Used liquid from a plate washer collects in a canister, which is carried to the sink full. Yearly need: 1,500. Depths are from the neck's rim.

- Capacity 5 l below the neck; with contents and fittings it weighs about 60 N.
- Screw cap: 90 mm bore, coarse round thread of pitch 4 mm engaging from 3 to 17 mm. Its skirt ends at 22.6 mm, 102 mm across. A foam ring, 78 to 90.2 mm, seals on the rim.
- Carrying bail: a plastic loop hinged across the neck, its axis at 32.5 mm. Its legs are 3.5 mm thick and 106 mm apart inside, with eyes of 10.5 mm bore and 17 mm outside. The legs can be sprung apart to fit it, and it must not come off under load.
- The bail folds down to either side. Its grip starts 80 mm from the axis, and fingers must get under it.
- Buffer salts, detergent and ethanol, 15 to 35 °C.

Carrying 60 N by the neck decides most of this shape. The bail hangs on two trunnions blown in one with the neck. Each has a 10 mm journal for the eye and an 11.2 mm head, which the eye must be sprung over and which then keeps it on. They lie on the mould's parting line, so the heads come free. Each carries 30 N. I estimate 17 MPa at worst, to be tested.

The neck is 42 mm high, because cap and eyes sit one above the other: the eyes clear the skirt by 1.4 mm and the shoulder by 1 mm.

The body is 195 x 135 mm, and 5 l stands about 207 mm up, below the shoulder at 234. The folded grip hangs some 12 mm outside the long side, free for fingers. A round body of equal area, 181 mm across, would lie under it.

HDPE stands the liquids. The wall is 1.8 mm, and radii of 28 and 18 mm keep it from thinning at the corners.

The model, in FreeCAD:

```python
"""Waste canister. z runs up from its underside; the neck's rim, the brief's datum, lies at z = 276."""

import FreeCAD as App
import Part
from FreeCAD import Vector

FRONT = Vector(1, 0, 0)
BOTTLE_WALL = 1.8
CAN_L, CAN_W, CAN_SHOULDER, CAN_H, CAN_R, CAN_EDGE = 195, 135, 234, 276, 28, 18
NECK_D = 90
BAIL_Z = 243.5
BAIL_HALF = 53
BAIL_T = 3.5
TRUNNION_D = 10
TRUNNION_BOSS = 14
TRUNNION_HEAD = 11.2


def canister_body(inset):
    length, width = CAN_L - 2 * inset, CAN_W - 2 * inset
    bottom, shoulder = inset, CAN_SHOULDER - inset
    body = Part.makeBox(length, width, shoulder - bottom, Vector(-length / 2, -width / 2, bottom))
    uprights = [e for e in body.Edges if abs(e.CenterOfMass.z - (bottom + shoulder) / 2) < 0.01]
    body = body.makeFillet(CAN_R - inset, uprights)
    rims = [e for e in body.Edges
            if abs(e.CenterOfMass.z - bottom) < 0.01 or abs(e.CenterOfMass.z - shoulder) < 0.01]
    body = body.makeFillet(CAN_EDGE - inset, rims)

    neck = Part.makeCylinder(NECK_D / 2 - inset, CAN_H - shoulder, Vector(0, 0, shoulder))
    body = body.fuse(neck).removeSplitter()
    root = [e for e in body.Edges if e.CenterOfMass.distanceToPoint(Vector(0, 0, shoulder)) < 0.01]
    body = body.makeFillet(3 + inset, root)

    # the trunnions
    inner, outer = BAIL_HALF - 0.4, BAIL_HALF + BAIL_T + 0.4
    quarter = [(outer + 4, TRUNNION_D / 2 - 1.5), (outer, TRUNNION_HEAD / 2), (outer, TRUNNION_D / 2),
               (inner, TRUNNION_D / 2), (inner, TRUNNION_BOSS / 2 - 0.6), (inner - 2, TRUNNION_BOSS / 2)]
    upper = quarter + [(-x, y) for x, y in reversed(quarter)]
    outline = upper + [(x, -y) for x, y in reversed(upper)]
    points = [Vector(x, y, BAIL_Z) for x, y in outline]
    profile = Part.Face(Part.makePolygon(points + points[:1]))
    if inset:
        profile = profile.makeOffset2D(-inset)
    half = profile.common(Part.makeBox(CAN_L, CAN_W, CAN_H, Vector(-CAN_L / 2, 0, 0)))
    half = Part.Face(half.Faces[0].OuterWire)
    trunnions = half.revolve(Vector(0, 0, BAIL_Z), FRONT, 360)
    return body.fuse(trunnions).removeSplitter()


canister = canister_body(0).cut(canister_body(BOTTLE_WALL)).removeSplitter()

result = canister
Part.show(result)
```
